- Closes the opening in the back of a robot arm's foot, and carries the arm's power and USB sockets.
- The foot is an upright tube, 82 mm outside with a 5 mm wall. Heights are from its sole.
- Opening: 40 wide, 62 high, centred at 90. Round it the foot has a recess 2 mm deep, 50.5 wide and 86.5 high, with 8 mm corners.
- Pilot holes for 2.9 mm tapping screws on the centreline at 53 and 127.
- Power socket: 16 mm thread at height 75, with a flat flange 19 across. USB socket: 12 mm thread at 108, flange 15 across. Each needs a flat seat and is held by a nut behind; its thread is 12 mm long and the nut 3 thick.
- Plugs are pushed and pulled by hand, and a cable may be tugged.
- It is taken off to reach the plugs inside. Three a year, on show.

The sockets want a flat, thick seat and the foot is round and thin. So the panel is a curved 2 mm shell, flush with the tube, with a flat pad down its middle. Sintering PA12 gives both shapes in one piece, and it is painted since it is on show.

The shell is 50 x 86, which leaves 0.25 all round in the recess. The pad is 26 wide, enough for the 19 mm flange, and its face stands 42 mm from the foot's axis, 1 proud of the tube.

Behind the sockets the pad is thickened to 6 mm, so a tug on a cable doesn't flex it. The 12 mm threads still have room for their nuts. This thick part is 61.4 high and enters the 62 mm opening with 0.3 above and below. The shell has only 0.25 in its recess, so the recess sets the panel's height before the screws go in.

The socket holes have 0.2 of clearance. Two 3.2 mm holes take the screws, above and below the opening.

The model, in CadQuery:

```python
"""Foot panel. It carries both sockets, and comes off to reach the plugs inside the foot."""

import cadquery as cq

FOOT_H = 156.75
THICK_WALL = 5
FOOT_PANEL = (50, 86)
FOOT_WINDOW = (40, 62)
FOOT_PAD_W = 26
FOOT_PANEL_Z = 90
FOOT_PANEL_T = 2
FOOT_SOCKETS = {"power": (0, 75, 16), "usb": (0, 108, 12)}  # x, z and diameter on the foot's back
LARGE_LINK = 82


def rod(d, z0, z1):
    return cq.Workplane("XY", origin=(0, 0, z0)).circle(d / 2).extrude(z1 - z0)


FOOT_PANEL_SCREWS = [(0, FOOT_PANEL_Z + s * (FOOT_PANEL[1] + FOOT_WINDOW[1]) / 4) for s in (-1, 1)]


def on_foot_back(size, y0, y1):
    return (
        cq.Workplane("XZ", origin=(0, y1, FOOT_PANEL_Z))
        .rect(*size)
        .extrude(y1 - y0)
        .edges("|Y")
        .fillet(8)
    )


def bore(points, d, depth):
    return cq.Workplane("XZ", origin=(0, LARGE_LINK / 2 + 1, 0)).pushPoints(points).circle(d / 2).extrude(depth)


def foot_panel_blank():
    r, (wide, high) = LARGE_LINK / 2, FOOT_PANEL
    return (
        on_foot_back((wide, high), 0, r + 1)
        .intersect(rod(LARGE_LINK, 0, FOOT_H))
        .union(on_foot_back((FOOT_PAD_W, high - 2), r - THICK_WALL, r + 1))
        .cut(rod(LARGE_LINK - 2 * FOOT_PANEL_T, 0, FOOT_H))
    )


r = LARGE_LINK / 2
panel = foot_panel_blank().union(on_foot_back((FOOT_PAD_W, FOOT_WINDOW[1] - 0.6), r - THICK_WALL, r))
for x, z, d in FOOT_SOCKETS.values():
    panel = panel.cut(bore([(x, z)], d + 0.2, 10))
panel = panel.cut(bore(FOOT_PANEL_SCREWS, 3.2, 10))

result = panel
```
